- Holds the swivel of a pool cleaner's hose outlet together. The owner undoes it with wet hands to rinse out grit.
- Datum: shoulder of the manifold, x outward.
- Male thread on the manifold: two-start, 8 mm lead, 53 mm over the crests, 51 mm at the root, from x = 1.5 to 15.
- Neck of the swivel: 51 mm flange with its front at x = 18, then a 48 mm barrel.
- O-ring, 48 x 1.5 mm, lies on that flange. Squeezed by 0.35 mm, it should keep 150 N on the thread. The nut may not touch the shoulder first.
- The hose cuff begins at x = 37.
- 50 N pull from the hose; chlorine and sun.
- 30,000 pieces a year.

Unscrewing a core for an internal thread makes a slow, costly mould. PP stretches enough to do without one. The thread stands about 1 mm into the bore, so stripping it off the core stretches the ring by about 4 %. The outer jaws open first, which leaves the wall free to swell.

The nut is 22 mm long. Its mouth stops 0.8 mm short of the shoulder, so all the force goes to the O-ring. The lip's inner face lies 18.35 mm from the mouth, at x = 19.15, which gives the 0.35 mm squeeze. The ring goes on pressing as the plastic creeps, and its friction keeps the nut from turning.

Four half-turn ribs form the thread and overlap the manifold's crests by 0.75 mm. Outside, the nut swells to 60.4 mm and has 16 flutes, 1.2 mm deep, for wet fingers. They run out before the mouth, where the wall is only 1.5 mm.

The part in CadQuery (millimetres):

```python
"""Swivel nut. The squeezed O-ring under its lip keeps about 150 N on the thread as the plastics creep, and its friction locks the nut.
Here x runs outward from the nut's mouth, which lies 0.8 mm out from the manifold's shoulder."""

import math
import cadquery as cq

DRAFT = 1
OUTLET = 72
THREAD_R, THREAD_DEPTH, THREAD_PITCH, THREAD_L, THREAD_FROM, THREAD_PLAY = 25.5, 1, 4, 15, 1.5, 0.25  # a two-start cap thread, 53 over its crests
NUT_L, NUT_CREST, NUT_R, NUT_FRONT_R, NUT_BACK_R, FLUTES, FLUTE_R, FLUTE_DEPTH = 22, 10, 30.2, 28.3, 27, 16, 6, 1.2
TAKE_UP, NUT_RING_CORD, NUT_RING_SQUEEZE = 0.8, 1.5, 0.35  # the nut's mouth stays clear of the manifold, and its lip presses an O-ring on the neck's flange
NECK_R = 24
NECK_FLANGE_T = 3
SEAT = OUTLET + THREAD_L
NUT_LIP = SEAT + NECK_FLANGE_T + NUT_RING_CORD - NUT_RING_SQUEEZE


def lean(depth, angle=DRAFT):
    return depth * math.tan(math.radians(angle))


def turned(points, v=0):
    """A body of revolution about a line parallel to x, at height v, from its outline in x and radius."""
    return cq.Workplane("XY", origin=(0, 0, v)).polyline(points).close().revolve(360, (0, 0, 0), (1, 0, 0))


def thread(root, crest, start, ribs):
    """Half turns of a two-start thread with 35 degree flanks and a round crest, on the +y side of the outlet's axis."""
    middle = THREAD_R + (THREAD_DEPTH + THREAD_PLAY) / 2
    out = math.copysign(1, crest - root)
    flank = lambda r, s: (r, s * ((THREAD_PITCH - THREAD_PLAY) / 4 + lean((middle - r) * out, 35)))
    rib = (
        cq.Workplane("XZ")
        .moveTo(*flank(crest - 0.2 * out, -1))
        .threePointArc((crest, 0), flank(crest - 0.2 * out, 1))
        .lineTo(*flank(root, 1))
        .lineTo(*flank(root, -1))
        .close()
        .sweep(cq.Workplane(obj=cq.Wire.makeHelix(2 * THREAD_PITCH, THREAD_PITCH, middle)), isFrenet=True)
        .val()
    )
    return [rib.moved(cq.Location(cq.Plane((start + k * THREAD_PITCH, 0, 0), (0, 0, -1), (1, 0, 0)))) for k in range(ribs)]


deep, bore = NUT_LIP - OUTLET - TAKE_UP, THREAD_R + THREAD_DEPTH + 0.1
ribs = thread(bore + 0.35, THREAD_R + THREAD_PLAY, THREAD_FROM + THREAD_PITCH / 2 + THREAD_PLAY / 2 - TAKE_UP, 2)  # drawn tight against the far flanks
nut = (
    cq.Workplane("XY")
    .moveTo(0, NUT_FRONT_R)
    .spline([(NUT_CREST, NUT_R)], tangents=[(1, 0.36), (1, 0.015)], includeCurrent=True)
    .spline([(NUT_L, NUT_BACK_R)], tangents=[(1, -0.015), (1, -0.5)], includeCurrent=True)
    .lineTo(NUT_L, NECK_R + 0.15)
    .lineTo(deep, NECK_R + 0.25)
    .lineTo(deep, bore)
    .lineTo(0, bore + lean(deep, 0.6))
    .close()
    .revolve(360, (0, 0, 0), (1, 0, 0))
)
flute = turned([(0, 0), (0, FLUTE_R + 0.3), (NUT_CREST, FLUTE_R), (NUT_L, FLUTE_R + 0.3), (NUT_L, 0)], NUT_R + FLUTE_R - FLUTE_DEPTH)
for k in range(FLUTES):
    nut = nut.cut(flute.rotate((0, 0, 0), (1, 0, 0), 360 * (k + 0.5) / FLUTES))
ribs += [rib.rotate(cq.Vector(0, 0, 0), cq.Vector(1, 0, 0), 180) for rib in ribs]
nut = nut.union(cq.Workplane("XY").newObject(ribs))

result = nut
```
